The sliding half of a multirotor's sprung landing leg. Heights are from its own lower end, with the leg fully out.

- It slides in a fixed tube of 16 mm bore, guided by a 0.4 mm slide tape round it from 118 to 128 mm and by a piston on its upper end.
- A fixed 3 mm pin crosses it at 180 mm and ends the way out. The strut rises 40 mm, plus less than 8 mm as a rubber buffer gives.
- Piston (14 mm) and buffer (15 mm) add 29 mm above it; the buffer's anvil is at 263 mm.
- A 12 mm coil spring works inside, between the pin's seat and a plug in the lower end.
- The piston's stem takes up the top 8 mm.
- Landing: 180 N along it, 70 N sideways at the ground, 10 mm below its end.
- Grit and rain; 75 a year.

The spring needs a bore above 12 mm, and the tape needs an outside a little under 16 mm. A stock tube of 15 × 1 mm in 6061-T6 suits both: the bore is 13 mm, and 15.8 mm over the tape.

The length follows from the stroke: 263 − 29 − 40 = 194 mm.

A slot through both walls lets the fixed pin pass. It is 3.2 mm wide and runs from 130.5 to 181.5 mm. The pin stops against its top end when the leg is out. At the bottom it has 8 mm beyond the stroke, so the buffer and not the slot ends a hard landing. Above the slot, 12.5 mm of whole tube remain for the piston's stem.

Sideways load along the pin bends it most at the tape, beside the slot: 70 N × 133 mm / 103 mm³ is about 90 MPa. Load across the pin is worse, as the slot leaves two half tubes that bend singly between its ends. The piston's middle, 78 mm above the tape's, takes 70 N × 133 / 78 = 119 N, so each half sees 60 N × 24 mm / 15 mm³ = 96 MPa. The bending of the whole adds 119 N × 45 mm / 10.2 mm / 18.8 mm² = 28 MPa. That makes about 125 MPa at the slot's upper end, about half the alloy's yield strength of 240 MPa. The tube is sawn, slotted on the mill, and hard anodised against wear.

CAD program (CadQuery, mm):

```python
"""Strut, with its lower end at z = 0. STOP_Z, FOOT_FLOOR and STRUT_Z are heights above the ground, 10 mm lower."""

import cadquery as cq

STRUT_D, STRUT_WALL, STRUT_L = 15, 1, 194
STROKE, OVERRUN, STOP_PIN, STOP_Z = 40, 8, 3, 190  # the slot outlasts the stroke by more than the bump stop can give
PLUG_HEAD = 2
FOOT_FLOOR = 8
STRUT_Z = FOOT_FLOOR + PLUG_HEAD

STRUT_SLOT = (STOP_Z - STRUT_Z - STROKE - OVERRUN, STOP_Z - STRUT_Z, STOP_PIN + 0.2)  # the pin's places at its ends, and its width

low, high, width = STRUT_SLOT
slot = (
    cq.Workplane("YZ")
    .center(0, (low + high) / 2)
    .slot2D(high - low + STOP_PIN, width, 90)
    .extrude(STRUT_D, both=True)
)
strut = (
    cq.Workplane("XY")
    .circle(STRUT_D / 2)
    .circle(STRUT_D / 2 - STRUT_WALL)
    .extrude(STRUT_L)
    .cut(slot)
)

result = strut
```
